A pipe robot drags a 4 mm Ethernet cable and may be yanked back by it with 100 N, yet its plug must feel nothing. This part anchors the cable under the tail of a flat plywood deck. The deck has three M4 threads, at 14, 12 and 35 mm left of the robot's middle plane and 44, 21 and 19 mm ahead of the deck's rear edge. The cable must leave rearward on the middle plane, may swing to either side in bends, and must not bend tighter than 12 mm radius. Its unloaded end comes out rearward and climbs to a socket above. A separate cap, 23 x 14 mm, will press that end from below round the third thread, and a flat plate will close the underside. Nothing may hang more than 36 mm below the deck. Slack cable must not work itself loose. We build 20 a year, for dry, dusty pipes.

Gripping the jacket against 100 N would crush the pairs inside. Instead the cable takes one and a half turns round a 24 mm post, and at a friction of 0.2 only 100/e^(0.2 x 9.42) = 15 N is left for the clamp. The post is 14 mm left of the middle plane, so the cable, at a radius of 14 mm, leaves exactly on it.

A wall stands round the post with a 4.6 mm channel between them. Slack turns can't open in it or cross. Toward the rear the channel widens between two 12 mm radii, so a sideways pull doesn't kink the cable. The tail lies in half of a 3.7 mm groove with two small ribs, flared at both ends. A set-back ledge beside it takes the cap's heel.

It is printed in PETG on its flat base, with channel and groove open upward, so they need no support. One bolt runs through the post and holds its layers together.

The model, in CadQuery:

```python
"""Tether clamp. The tether's turns round the post take its pull, and the clamp holds only the tail. A wall one cable away from the post keeps slack turns from opening,
and the lead goes out through a flared fairlead. The deck's underside is z = 0, and the post's axis is x = y = 0, 14 mm left of the robot's middle plane and 44 mm ahead
of the deck's rear edge. +x is the robot's left, and +y its rear."""

import math

import cadquery as cq

M4_CLEAR = 4.5
TETHER_D = 4
TAIL_DROP = 7
POST_D = 24
POST_L = 16
POST_BASE_T = 3
WRAP_R, CHANNEL_W = (POST_D + TETHER_D) / 2, TETHER_D + 0.6
CAGE_R = 21
FAIRLEAD_R = 12
FAIRLEAD_L = 8
FAIRLEAD_BOLT = (-2, 23)
CLAMP_X = (9, 32)
CLAMP_Y = 25
CLAMP_L = 14
CLAMP_BOLT_X = 21
CAP_ROOM = 1
CLAMP_GAP, CLAMP_SQUEEZE, CLAMP_RIB, HEEL_W, HEEL_DROP = 1, 0.3, 0.2, 4, 4.5
GUARD_HOLES = [(0, 0), FAIRLEAD_BOLT]


def block(x, y, z):
    """A box between the given limits."""
    return cq.Workplane("XY", origin=(x[0], y[0], z[0])).box(x[1] - x[0], y[1] - y[0], z[1] - z[0], centered=False)


def tail_groove():
    """The groove for the tether's tail: two ribs bite the jacket, and both mouths flare."""
    grip = (TETHER_D - CLAMP_SQUEEZE) / 2
    half = [(grip, 1.5), (grip - CLAMP_RIB, 2.1), (grip - CLAMP_RIB, 2.9), (grip, 3.5), (grip, CLAMP_L / 2 - 2), (grip + 0.7, CLAMP_L / 2), (0, CLAMP_L / 2)]
    return (
        cq.Workplane("XY", origin=(WRAP_R, CLAMP_Y, -TAIL_DROP))
        .polyline([(r, -y) for r, y in reversed(half)] + half)
        .close()
        .revolve(360, (0, 0, 0), (0, 1, 0))
    )


CLAMP_ENDS = (CLAMP_Y - CLAMP_L / 2, CLAMP_Y + CLAMP_L / 2)


def cage():
    """Round the post, with an arm toward the rear for the fairlead."""
    return (
        cq.Workplane("XY")
        .moveTo(-CAGE_R, 0)
        .threePointArc((0, -CAGE_R), (CAGE_R, 0))
        .lineTo(CAGE_R, CLAMP_ENDS[0] - CAP_ROOM)
        .lineTo(CLAMP_X[0] - CAP_ROOM, CLAMP_ENDS[0] - CAP_ROOM)
        .lineTo(CLAMP_X[0] - CAP_ROOM, CLAMP_ENDS[1])
        .lineTo(-CAGE_R, CLAMP_ENDS[1])
        .close()
        .extrude(-POST_L)
    )


def channel():
    """In from the clamp, round the post, and out to the rear between two arcs of three cable diameters' radius."""
    inner, outer = POST_D / 2, POST_D / 2 + CHANNEL_W
    middle, flare = (POST_D + CHANNEL_W) / 2, CLAMP_ENDS[1] - FAIRLEAD_L
    branch = math.sqrt(outer**2 - inner**2)  # where the straight walls leave the ring
    centre = CHANNEL_W / 2 + FAIRLEAD_R
    angle = math.asin(FAIRLEAD_L / FAIRLEAD_R)
    mid_x, mid_y = centre - FAIRLEAD_R * math.cos(angle / 2), flare + FAIRLEAD_R * math.sin(angle / 2)
    end_x = centre - FAIRLEAD_R * math.cos(angle)
    return (
        cq.Workplane("XY", origin=(0, 0, -POST_BASE_T))
        .moveTo(-outer, 0)
        .threePointArc((0, -outer), (outer, 0))
        .lineTo(outer, CLAMP_ENDS[0] - CAP_ROOM)
        .lineTo(inner, CLAMP_ENDS[0] - CAP_ROOM)
        .lineTo(inner, branch)
        .threePointArc((0, outer), (-inner, branch))
        .lineTo(-inner, flare)
        .threePointArc((-middle + mid_x, mid_y), (-middle + end_x, CLAMP_ENDS[1]))
        .lineTo(-middle - end_x, CLAMP_ENDS[1])
        .threePointArc((-middle - mid_x, mid_y), (-outer, flare))
        .close()
        .moveTo(0, 0)
        .circle(inner)
        .extrude(-POST_L)
    )


holes = (
    cq.Workplane("XY")
    .pushPoints([*GUARD_HOLES, (CLAMP_BOLT_X, CLAMP_Y)])
    .circle(M4_CLEAR / 2)
    .extrude(-POST_L)
)

result = (
    cage()
    .union(block((0, CLAMP_X[1]), (0, CLAMP_ENDS[1]), (-POST_BASE_T, 0)))
    .union(block(CLAMP_X, CLAMP_ENDS, (-HEEL_DROP, 0)))
    .union(block((CLAMP_X[0], CLAMP_X[1] - HEEL_W - 0.2), CLAMP_ENDS, (CLAMP_GAP / 2 - TAIL_DROP, 0)))
    .cut(channel())
    .cut(tail_groove())
    .cut(holes)
)
```
